- Two of these in each ion source, 80 a year, join the high-voltage feedthroughs to the studs that feed the grids.
- Lower end: an M4 screw, upright, 62 mm from the source's axis, clamping between flat washers of 9 mm.
- Upper end: an M4 stud, upright, 260 mm from the axis at the same angle, with the same washers. Its clamping level is 270.7 mm above the lower one.
- In between stand a quartz cup of 183 mm radius, from 99 mm above the lower level, and an RF coil reaching out to 199 mm radius. An earthed shroud stands at 289.5 mm. Inside it are earthed posts with their faces at 273.4 mm, one of them almost in line with one of the two studs. The earthed back plate lies 12.8 mm below the lower level, and the screw heads on it 6.8 mm below. The earthed plate that carries the studs, on insulators, lies 18.5 mm above the upper level.
- Ceramic beads, 6 mm outside and 2.3 mm bore, are threaded over the part as its insulation.
- Up to 2 A at 1,200 V, in vacuum, baked at 150 °C.

Plastic insulation would outgas, so the conductor is bare 304 wire in beads. Wire of 2 mm slides through the 2.3 mm bore and is stiff enough to hold its own route. About 490 mm of it has 0.11 ohm, so 2 A costs under half a watt.

The wire runs outward at the lower level, rises 235 mm from the axis, and turns outward again to the stud. That keeps the upright beads 33 mm from the coil and over 50 mm from the shroud; the last bead at the upper end is 37 mm from the shroud. The bare hook beyond it is 25 mm from the shroud, 17.5 mm from the plate above and, at one stud, 9 mm from a post. The lower beads pass 3.8 mm above the nearest screw head. In vacuum each of these gaps holds 1,200 V with ease. The two corners have 10 mm radius, so short beads can follow them.

Each end is an open hook bent from the same wire, with no lug to crimp or braze. Its centreline radius is 3.25 mm, which leaves 0.25 mm round an M4 thread, and a 4 mm straight tail closes it under the washer. The hook sets the wire 3.25 mm to one side of the screws. A wire bender makes the two corners and one hook. A hook is 8.5 mm wide and cannot pass through the beads, so the other end stays straight until they are threaded on, and is then bent by hand round a pin.

The model, in build123d:

```python
"""Grid lead. The origin is on the source's axis at its front face, 345.2 mm above the lower clamping level; X points outward through both screws, Z up."""

from build123d import *

NUT_H = 3.2
WASHER_T = 0.8
WAVE_T = 0.5
BODY_H = 372
RIM_Z = (-14, 14 - BODY_H)
STUD_R = 260
COLLAR_H = 13
DECK_Z = -51
DECK_T = 5
BACK_RIM_T = 12
BACK_Z = RIM_Z[1] - BACK_RIM_T / 2
NECK_H = 110
SPIGOT_L, NECK_Z = 3, BACK_Z - NECK_H
PLATE_Z = NECK_Z + SPIGOT_L
DC_R = 62
INSULATOR_Z = PLATE_Z - 47
SOCKET_FLOOR = 3
TERMINAL_L = 16
TERMINAL_Z = INSULATOR_Z - SOCKET_FLOOR
DC_ROD_L = 190
DC_TOP_Z = TERMINAL_Z - TERMINAL_L + DC_ROD_L
COLLAR_Z = DECK_Z - DECK_T - COLLAR_H
LUG_Z = COLLAR_Z - WAVE_T - NUT_H
WIRE_D = 2
HOOK_R = 3.25
HOOK_END = 4
LEAD_R = 235
LEAD_BEND = 10
LEAD_Z = (DC_TOP_Z + WASHER_T + WIRE_D / 2, LUG_Z - WASHER_T - WIRE_D / 2)


def lead_path(bare=0):
    """The corners of a lead, from beside its feedthrough's screw to beside its stud."""
    low, high = LEAD_Z
    return [(x, HOOK_R, z) for x, z in ((DC_R + bare, low), (LEAD_R, low), (LEAD_R, high), (STUD_R - bare, high))]


path = lead_path()
with BuildPart() as part:
    with BuildLine() as line:
        FilletPolyline(*path, radius=LEAD_BEND)
        for (x, y, z), way in ((path[0], -1), (path[-1], 1)):
            TangentArc((x, y, z), (x, -y, z), tangent=(way, 0, 0))
            Line((x, -y, z), (x - way * HOOK_END, -y, z))
    with BuildSketch(Plane(line.wire() @ 0, z_dir=line.wire() % 0)):
        Circle(WIRE_D / 2)
    sweep(path=line.wire())

result = part.part
```
